At the rear of a key cylinder, this piece must stop the plug from being pulled out by the key, and keep a flat driving blade in the plug's end slot. The plug is 12.62 mm across and turns in a body of 12.7 mm bore and 16.4 mm outside, and the whole runs in a tube of 16.7 mm bore; the blade, 1.5 mm thick, is 9 mm wide inside the slot and 6 mm wide where it leaves along the axis. Two M2 x 5 screws with 4 mm heads enter the plug 4.5 mm from the axis, on opposite sides, 50 degrees from the blade's width; allow for a 100 N tug on a stuck key, and for 100,000 pieces a year.

A flat disc does both jobs. At 15.8 mm across it overlaps the body's rear face by 1.55 mm all round and still clears the tube by 0.45 mm as it turns with the plug.

The slot in its middle is 6.2 x 1.7 mm. The blade's 6 mm stem passes through, while its 9 mm head catches by 1.4 mm on each side. The screw holes are 2.2 mm, with 1.5 mm of metal between them and the slot, so the punches leave sound webs. A 100 N tug puts 50 N on each screw, about 24 MPa in an M2 thread.

Nothing here wears hard, so the disc is blanked from 1.2 mm DC01, tumbled and zinc plated. That thickness leaves 3.8 mm of each screw in the plug.

The part in FreeCAD (millimetres):

```python
"""End plate."""

from math import cos, radians, sin
import FreeCAD as App
import Part
from FreeCAD import Vector

PLAY = 0.3  # on the diameter before plating, between pressed pieces that run in each other
HUB_T = 2
HUB_D = 24
SPINDLE_T = 1.5
END_PLATE_T = 1.2
END_SCREW_D = 2
END_SCREW_R = 4.5
END_SCREW_ANGLE = 50
TAILPIECE_W = 6
TAILPIECE_T = 1.5
HUB_BORE = HUB_D - 2 * HUB_T
SPINDLE_D = HUB_BORE - PLAY
SPINDLE_BORE = SPINDLE_D - 2 * SPINDLE_T
CORE_D = SPINDLE_BORE - PLAY  # outside of the cylinder's body, which runs in the spindle, a tube
END_SCREWS = [Vector(s * END_SCREW_R * cos(radians(END_SCREW_ANGLE)), s * END_SCREW_R * sin(radians(END_SCREW_ANGLE)), 0) for s in (1, -1)]

slot_w = TAILPIECE_W + 0.2
slot_t = TAILPIECE_T + 0.2
tailpiece_slot = Part.makeBox(slot_w, slot_t, END_PLATE_T, Vector(-slot_w / 2, -slot_t / 2, 0))
upright_edges = [e for e in tailpiece_slot.Edges if e.BoundBox.ZLength > END_PLATE_T / 2]
tailpiece_slot = tailpiece_slot.makeFillet(0.1, upright_edges)

result = Part.makeCylinder(CORE_D / 2 - 0.3, END_PLATE_T)
result = result.cut(tailpiece_slot)
for p in END_SCREWS:
    result = result.cut(Part.makeCylinder(END_SCREW_D / 2 + 0.1, END_PLATE_T, p))

Part.show(result)
```
